- Short shaft in a robot's wrist: a mitre gear at one end, a spur gear at the other.
- Datum: the point where the mitre gears' axes cross; z outward.
- Mitre gear: bore 10 with a 3 mm keyway, back of its hub at z 25, set by a shim pack of about 1 mm behind it.
- Two 6202 bearings (bore 15), z 30 to 41 and 47 to 58. Their outer rings are held in the housing, and the shaft must be located by them.
- Spur gear: bore 12 with a 4 mm keyway, z 58 to 78.
- Peak torque 5 N m either way, about 2,500 rpm.
- 400 a year, two in each robot.

The bearings sit in the middle and both gears overhang, so the shaft steps down from its centre to each end. Everything then goes on from its own side.

- A Ø19 collar, 6 long, keeps the two 6202 apart and locates the shaft both ways.
- The journals are Ø15.01, a light press for the inner rings.
- The Ø15 step ends at z 26. The shim pack rests on it and sets the mitre gear's depth.
- The Ø12 end holds the spur gear against the outer bearing's ring.

At the smaller end, 5 N m puts 1,000 N on the key. Its 3 x 3 x 10 size bears on about 7 × 1.2 mm, so 119 MPa, which C45 takes. The spur gear's key is 4 x 4 x 14.

The shaft is turned from bar, its keyways are milled, and the seats are ground.

CAD program (FreeCAD, mm):

```python
"""Side shaft."""

import FreeCAD as App
import Part
from FreeCAD import Vector


def stepped(start, *steps):
    """A turned outline from (diameter, z at which it ends)."""
    ends = [start, *(z for _, z in steps)]
    return tuple((d / 2, z) for k, (d, _) in enumerate(steps) for z in ends[k:k + 2])


LEAD_IN = 0.5
PRESS = 0.02
JOURNAL = 0.01
KEY_3 = (3, 10, 1.8)  # width, length, sunk
KEY_4 = (4, 14, 2.5)
SHIM = 1
MITRE_MOUNT = 25
SIDE_SHAFT = stepped(11, (10 + PRESS, MITRE_MOUNT + SHIM), (15 + JOURNAL, 41), (19, 47), (15 + JOURNAL, 58), (12 + PRESS, 78))
SIDE_KEYS = [(KEY_3, 10, 18), (KEY_4, 12, 68)]  # key, d, middle


def broken(line, size=LEAD_IN):
    """A turned outline with a chamfer on each square corner that stands out."""
    padded = [(line[0][0] - 9, line[0][1]), *line, (line[-1][0] - 9, line[-1][1])]
    result = []
    for (r0, z0), (r, z), (r1, z1) in zip(padded, padded[1:], padded[2:]):
        if z0 == z and r1 == r and r - r0 > size:
            result += [(r - size, z), (r, z + size)]
        elif r0 == r and z1 == z and r - r1 > size:
            result += [(r, z - size), (r - size, z)]
        else:
            result.append((r, z))
    return result


def solid_of(line):
    return [(0, line[0][1]), *line, (0, line[-1][1])]


def turn(line):
    points = [Vector(-r, 0, z) for r, z in solid_of(broken(line))]
    profile = Part.Face(Part.makePolygon(points + points[:1]))
    return profile.revolve(Vector(0, 0, 0), Vector(0, 0, 1), 360)


def key_outline(width, length, middle, x):
    r = width / 2
    low, high = middle - length / 2, middle + length / 2
    a, b = Vector(x, r, low + r), Vector(x, r, high - r)
    c, d = Vector(x, -r, high - r), Vector(x, -r, low + r)
    return Part.Face(Part.Wire([
        Part.LineSegment(a, b).toShape(),
        Part.Arc(b, Vector(x, 0, high), c).toShape(),
        Part.LineSegment(c, d).toShape(),
        Part.Arc(d, Vector(x, 0, low), a).toShape(),
    ]))


piece = turn(SIDE_SHAFT)
for (width, length, sunk), d, middle in SIDE_KEYS:
    keyway = key_outline(width, length, middle, d / 2 - sunk).extrude(Vector(sunk + 1, 0, 0))
    piece = piece.cut(keyway)

result = piece
Part.show(result)
```
